- Melts 1.75 mm filament in a 3D printer's head: it joins the heater, the sensor, the nozzle and the tube above it.
- Datum: the filament's axis, upright.
- From above: a steel tube with an M6 thread, 6 long. From below: a standard nozzle, 6 of its M6 thread engaged. The two must tighten against each other inside.
- Heater: 12 V, 40 W cartridge, 6 across and 20 long, lying level. It must be replaceable.
- Sensor: glass bead, 2 across and 6 long, cemented in.
- Works at up to 250 °C, and moves with the head, so it should be light.
- 3,000 a year.

Heat has to spread quickly and evenly, so the block is aluminium, sawn from extruded bar and drilled, reamed and tapped from two sides.

Its height is 12: 6 of thread for the tube and 6 for the nozzle, which meet in the middle and lock. The cartridge lies across the block, 10 from the filament's axis, which leaves 4 of metal between its bore and the M6 hole. The bore is reamed to 6.03 for close contact, and an M3 set screw from the top holds the cartridge and lets it be changed. The tube's heat sink, 22 across and 4.5 above the block, covers this screw and leaves no room for a key, so the nozzle and then the block are unscrewed from the tube first.

The sensor's hole is 2.1 across and 6 deep, between heater and melt, with 2.5 of metal to the cartridge. It so reads the block near the filament rather than the heater's skin.

At 22 x 16 x 12 the block weighs about 9 g. Warming it alone by 230 K takes 9 x 0.9 x 230 / 40 = 47 s.

The part in CadQuery (millimetres):

```python
"""Heater block."""

import cadquery as cq

M3 = 3
M6 = 6
BLOCK = (22, 16, 12)
BLOCK_BACK = 6
CARTRIDGE_D = 6
CARTRIDGE_AT = (10, 5)
SENSOR_D = 2
SENSOR_AT = (5.2, 9.5)
SENSOR_L = 6

length, width, height = BLOCK
top = cq.Workplane("XY", origin=(0, 0, height))
front = cq.Workplane("XZ", origin=(0, -width / 2, 0))

result = (
    cq.Workplane("XY")
    .box(length, width, height, centered=(False, True, False))
    .translate((-BLOCK_BACK, 0, 0))
    .copyWorkplane(top)
    .moveTo(0, 0)
    .hole(M6)
    .copyWorkplane(front)
    .moveTo(*CARTRIDGE_AT)
    .hole(CARTRIDGE_D + 0.03)
    .moveTo(*SENSOR_AT)
    .hole(SENSOR_D + 0.1, SENSOR_L)
    .copyWorkplane(top)
    .moveTo(CARTRIDGE_AT[0], 0)
    .hole(M3, height - CARTRIDGE_AT[1])
)
```
